Stiffener for the hinged side of a dust extractor's rear door. One goes inside the door and an identical one inside the housing, behind the hinge lugs.

- In the door: a space 25 deep between two thin skins and 545 high, starting 1.5 from the hinged edge.
- In the housing: the corner between rear and side wall, between two plates 535 apart, to be joined to both. The lugs' feet cover the first 47 from the side wall's inner face; the door opening starts at 83.
- When open, the door bears on two stops, 38 to 50 in from its hinged edge.
- Load: a door of about 11 kg, and a push of 60 N on its free edge, 650 from the hinge axis, against the stops.
- Dusty air.
- 300 a year for both places.

Pushing the open door against its stops twists its hinged edge with 60 x 650 = 39 000 N mm. Thin skins alone would buckle there, so the stiffener should be a closed section. A 50 x 25 x 3 tube sees only 39 000 / (2 x 1017 x 3) = 6 MPa of shear. Slit open along its length, the same tube would be about 80 times softer in twist.

The 25 fills the door's depth, so both skins can be welded to it. The 50 backs the whole 47 of the lugs' feet, and in the door it reaches 51.5 from the edge, just past the stops.

A length of 535 fits exactly between the housing's plates. In the door it leaves 5 at each end, which does no harm, so one length serves both places.

The section is a stock size in S235. Sawing it square is all the shaping it needs.

The model, in OpenSCAD:

```openscad
// Filter door stile.

$fn = 96;

T = 2;
THICK = 3;
STILE_W = 50;
STILE_H = 25;
EXT_Z = 880;
FILTER_PLATE_Z = 1417;
FILTER_STILE_L = FILTER_PLATE_Z - EXT_Z - T;
eps = 0.01;

module oblong(w, h, r) {
    offset(r = r)
        square([w - 2 * r, h - 2 * r], center = true);
}

module box_section(w, h, wall, length) {
    difference() {
        linear_extrude(height = length, center = true)
            oblong(w, h, 2 * wall);
        linear_extrude(height = length + 2 * eps, center = true)
            oblong(w - 2 * wall, h - 2 * wall, wall);
    }
}

box_section(STILE_W, STILE_H, THICK, FILTER_STILE_L);
```
